The emergency stop button on a delivery robot's lid has its contacts just above the cargo. They poke through the lid's inner liner, where a bottle or a hand could catch the wires. We need a guard over them that comes off for service.

Measured from the button's axis and the liner's lower face:
- the liner has a 32 mm hole, and the contacts reach 4.2 mm below its face;
- two 2.9 mm tapping screws hold the guard, at (25, 12) and (-25, -12);
- a 19 mm nut above must be reachable once the guard is off;
- the basket needs its headroom, so stay within 20 mm below the liner;
- dew can gather inside and must get out;
- quantity: 20 a year.

This is a shallow round cup with a flange, printed in ASA standing on its floor, with support under the flange, which juts out 12 mm from the wall. It takes knocks from shopping but carries no real load, so 2 mm walls are enough.

The cup is 12 mm deep inside. The contacts use 4.2 mm of that, and the rest lets the wires bend without being pinched. It is 38 mm across at its mouth, so it covers the liner's 32 mm hole without narrowing it. With the cup off, a socket reaches the nut through that hole. The wall slopes by only a millimetre, 5 degrees off upright, so a bag pushed against it does not slide off underneath; but the wall is round and has no corner to hook it. In all it takes 14 mm of headroom.

The flange reaches out to 33 mm radius. The screws stand 27.7 mm from the axis, which leaves their heads clear of the cup's wall. Their holes are 3.2 mm.

An 8 mm hole in the middle of the flat floor drains the dew. A 3 mm hole would be too small: surface tension can hold nearly 8 mm of water over it, which is as high as the contacts. The 8 mm hole holds back less than 2 mm, and is still too small for a finger.

The part in FreeCAD (millimetres):

```python
"""Stop cover. Screwed to the liner over the stop button's contacts; it comes off to reach the button's nut."""

import FreeCAD as App
import Part
from FreeCAD import Vector

SIDES = (1, -1)  # right, left
CLEAR = {2.2: 2.6, 2.9: 3.2, 3: 3.4, 4: 4.5, 4.2: 4.5, 5: 5.5, 6: 6.6}  # clearance holes
CAP_SCREWS = [(s * 25, s * 12) for s in SIDES]


def rod(d, z0, z1, at=((0, 0),)):
    """Cylinders along z."""
    return [Part.makeCylinder(d / 2, abs(z1 - z0), Vector(x, y, min(z0, z1))) for x, y in at]


VENT = 8

cup = Part.makeCone(20, 21, 12, Vector(0, 0, -14))
flange = Part.makeCylinder(33, 2, Vector(0, 0, -2))
hollow = Part.makeCone(18, 19, 12, Vector(0, 0, -12))

cover = cup.fuse(flange).cut(hollow)
cover = cover.cut(rod(CLEAR[2.9], -2, 0, CAP_SCREWS))
cover = cover.cut(rod(VENT, -14, -12))  # lets dew out; surface tension would hold it over a small hole

result = cover.removeSplitter()
Part.show(result)
```
